- Base of a benchtop plate washer of 11.5 kg; everything fastens to it. 1,000 a year.
- Datum (mm): x from the centreline, y back from the deck's front edge, z from the bench.
- Feet, 7 high: (±135,50), (±135,350).
- Deck, 345 x 394, corners R28, stands on top; 3.5 screws from below at (±150,20), (±150,150), (±161,362).
- Housing: inner side faces at x ±168.2; M3 screws through them at y 200 and 335, z 40.
- Rear housing, 280 wide, back at y 422: captive M3 nuts in its foot at x -120, -25, 120, y 409, and in its sides at y 408, z 59.
- M3 from above: guide (±37.5,186), (±87.5,186); lift (22,272), (22,330), (22,388); pumps and valves (-144,338), (-55,338), (-147,299), (-58,299), (-127,388), (-52,388).
- Supply shelf: captive M3 nuts at x 66 and 144, y 284 and 340.
- M4 earth stud: (60,385).
- Leaks must run out.

One plate has to hold all the drives in line and also reach up to two housings. I cut it by laser from 3.04 mm DC01 steel and fold it, so the upright fixings need no brackets. At this thickness an M3 thread gets six turns, and the guide, lift, pumps and valves need no nuts.

The plate is 342 x 391 mm, 1.5 mm inside the deck's edge all round. A tongue 280 mm wide runs back to y 422 under the rear housing.

Six tabs, each 16 mm wide, fold up. Four meet the housing's side walls and are tapped M3. Two stay the rear housing's sides; their holes are 3.9 mm, so that an M3 screw still enters when a fold is slightly out. Gaps of 3.2 mm beside each tab keep the bend from tearing the plate. All bends share one inside radius, equal to the thickness.

Twenty-one holes of 6 mm, most of them on the pumps' side, let leaks out. The one at (-140,395) is open at the tongue's edge and runs into the gap beside the tab, where it still drains. The one at (-140,365) is set 8 mm further back than its neighbour at (-30,357), because of the 20 mm foot at (-135,350). Level with that neighbour, its centre would be 8.6 mm from the foot's, where more than 13 mm is needed, and the foot would cover about three quarters of it. Where it is, the centres are 15.8 mm apart and the hole clears the foot by 2.8 mm.

The model, in CadQuery:

```python
"""Chassis."""

from math import radians, tan
import cadquery as cq

PLATE_T = 3.04
WALL, DRAFT = 3, 1
LEAN = tan(radians(DRAFT))
M3_CLEAR = 3.4
M3_LOOSE = 3.9
FOOT_H = 7
FLOOR, DECK = FOOT_H + PLATE_T, 30
BASE_W, BASE_D, BASE_R = 345, 394, 28
BASE_BOSSES = [(s * x, y) for s in (-1, 1) for x, y in ((150, 20), (150, 150), (161, 362))]
TAB_YS, TAB_W, TAB_TOP, TAB_SCREW_Z = (200, 335), 16, 47, 40
EARTH_AT = (60, 385)
DRAINS = ([(x, 208) for x in range(-140, 141, 40)] + [(x, 267) for x in (-140, -100, -60, -20, 45, 140)]  # leaks run out, air comes in
          + [(-140, 365), (-140, 395), (-30, 357), (-30, 395)]  # the first is set back, clear of a foot
          + [(x, 319) for x in (-120, -80, -30)])
SHELF_HOLES = (78, 56)
HOUSE_W = 343
TAB_X = HOUSE_W / 2 - WALL - (TAB_TOP - DECK) * LEAN
REAR_W = 280
REAR_Y = 422
STAY_Y, STAY_TOP, STAY_SCREW_Z = REAR_Y - 14, 66, 59  # two tabs of the chassis stay the rear housing's sides
REAR_SCREWS = [(x, REAR_Y - 13) for x in (-120, -25, 120)]
RAIL_Y = 186
RAIL_XS = (-87.5, -37.5, 37.5, 87.5)
RACK_X = -19
RACK_W = 22
WEB_X = RACK_X + RACK_W / 2 + 10
FRAME_SCREWS = [(WEB_X + 20, y) for y in (272, 330, 388)]


def square(a, b, centre=(0, 0)):
    return [(centre[0] + x * a / 2, centre[1] + y * b / 2) for x in (-1, 1) for y in (-1, 1)]


LIQUID_PUMP, AIR_PUMP, SELECTOR, POWER = (-76, 338), (-126, 299), (-88, 368), (105, 312)
PUMP_HOLES = [(-21, 0), (68, 0)]
SELECTOR_HOLES = [(-39, 20), (36, 20)]
FLOOR_SCREWS = ([(LIQUID_PUMP[0] - x, LIQUID_PUMP[1] - y) for x, y in PUMP_HOLES]  # the liquid pump is turned half round
                + [(AIR_PUMP[0] + x, AIR_PUMP[1] + y) for x, y in PUMP_HOLES]
                + [(SELECTOR[0] + x, SELECTOR[1] + y) for x, y in SELECTOR_HOLES])


def slab(width, depth, radius, y):
    """A plate of the floor with round corners."""
    return (cq.Workplane("XY", origin=(0, y, FOOT_H))
            .rect(width, depth).extrude(PLATE_T)
            .edges("|Z").fillet(radius))


def holes(d, centres):
    return cq.Workplane("XY").pushPoints(centres).circle(d / 2).extrude(DECK)


def side_holes(d, centres):
    return cq.Workplane("YZ").pushPoints(centres).circle(d / 2).extrude(BASE_W, both=True)


def flange(x, y, top, t=PLATE_T):
    """A square bend of inside radius t and its leg; x is the outside of the leg."""
    bend_x = x - 2 * t
    return (cq.Workplane("XZ", origin=(0, y, 0))
            .moveTo(bend_x - 2, FOOT_H)
            .lineTo(bend_x, FOOT_H)
            .tangentArcPoint((x, FOOT_H + 2 * t), relative=False)
            .lineTo(x, top)
            .lineTo(x - t, top)
            .lineTo(x - t, FOOT_H + 2 * t)
            .tangentArcPoint((bend_x, FLOOR), relative=False)
            .lineTo(bend_x - 2, FLOOR)
            .close()
            .extrude(TAB_W / 2, both=True))


half = BASE_W / 2 - 1.5
chassis = slab(2 * half, BASE_D - 3, BASE_R - 1.5, BASE_D / 2).union(slab(REAR_W, 80, 3, REAR_Y - 40))

for x, y, top in [(TAB_X, y, TAB_TOP) for y in TAB_YS] + [(REAR_W / 2 + PLATE_T, STAY_Y, STAY_TOP)]:
    notch = (cq.Workplane("XY")
             .box(BASE_W, TAB_W + 6.4, DECK, centered=(False, True, False))
             .translate((x - 2 * PLATE_T - 2, y, 0)))
    tab = flange(x, y, top)
    chassis = chassis.cut(notch).cut(notch.mirror("YZ"))
    chassis = chassis.union(tab).union(tab.mirror("YZ"))

result = (
    chassis
    .cut(side_holes(3, [(y, TAB_SCREW_Z) for y in TAB_YS]))
    .cut(side_holes(M3_LOOSE, [(STAY_Y, STAY_SCREW_Z)]))
    .cut(holes(4, [EARTH_AT]))
    .cut(holes(3, FRAME_SCREWS + FLOOR_SCREWS))
    .cut(holes(M3_CLEAR, REAR_SCREWS + square(*SHELF_HOLES, POWER)))
    .cut(holes(3, [(x, RAIL_Y) for x in RAIL_XS]))
    .cut(holes(4.1, BASE_BOSSES))
    .cut(holes(6, DRAINS))
)
```
